The propeller hub of a pusher drone is clamped to the motor's shaft by one nut, which is also the tail end of the aircraft. Please design that nut.

Datum is its seat, on a wave washer 10 mm across. The shaft is M5 × 0.8 and stands 6.5 mm proud of the seat. Flats on the shaft turn the hub, and the thrust presses the hub toward the motor, so the nut only has to clamp and stay tight at 12,000 rpm. When the blades fold back they lie alongside it, 9 mm from the axis. Owners take it off to change a blade and have no spanner with them, only a thin rod. It gets wet and is set down on the ground. 10,000 a year.

It spins at 12,000 rpm, so it should be round, true to its thread and light. I turn it from 6061 aluminium bar in one chucking, which keeps thread, seat and outside on one axis, and anodise it black against wet grass.

The seat is 13 mm across: wider than the washer, and 2.5 mm clear of the folded blades. From there an ogive closes over 24 mm to a nose of 3 mm radius, which leaves no edge to catch or dent.

The thread is 9 mm deep, so the 6.5 mm of shaft never bottoms and the washer always gets its squeeze. A 0.4 mm chamfer starts it. The tapping drill goes 12 mm deep.

There are no flats for a spanner. A 2.5 mm cross hole at 16.5 mm takes the rod; it lies 2 mm beyond the drill's tip and leaves the nut balanced.

The model, in OpenSCAD:

```openscad
// Spinner nut.

$fn = 96;

STUD_D = 5;
STUD_PITCH = 0.8;
LEAD_IN = 0.4;
SPINNER_D = 13;
SPINNER_L = 24;
SPINNER_NOSE = 3;
SPINNER_DRILL = 12;
SPINNER_TAP = 9;
TOMMY_Z = 16.5;
TOMMY_D = 2.5;

// Radius of the ogive, which leaves the base parallel and meets the nose's ball, and the angle where they meet.
drop = SPINNER_D / 2 - SPINNER_NOSE;
centre = SPINNER_L - SPINNER_NOSE;
swing = (drop ^ 2 + centre ^ 2) / (2 * drop);
radius = swing + SPINNER_NOSE;
meet = atan2(centre, swing - drop);

drill = (STUD_D - STUD_PITCH) / 2;
steps = 24;

function arc(c, r, a, b, first = 0) =
    [for (i = [first:steps]) let (t = a + (b - a) * i / steps) c + r * [cos(t), sin(t)]];

module profile() {
    polygon(concat(
        arc([SPINNER_D / 2 - radius, 0], radius, 0, meet),
        arc([0, centre], SPINNER_NOSE, meet, 90, first = 1),
        [
            [0, SPINNER_DRILL + drill / tan(59)],
            [drill, SPINNER_DRILL],
            [drill, SPINNER_TAP],
            [STUD_D / 2, SPINNER_TAP],
            [STUD_D / 2, LEAD_IN],
            [STUD_D / 2 + LEAD_IN, 0]
        ]
    ));
}

difference() {
    rotate_extrude() profile();
    translate([0, 0, TOMMY_Z])
        rotate([0, 90, 0])
            cylinder(d = TOMMY_D, h = SPINNER_D, center = true);
}
```
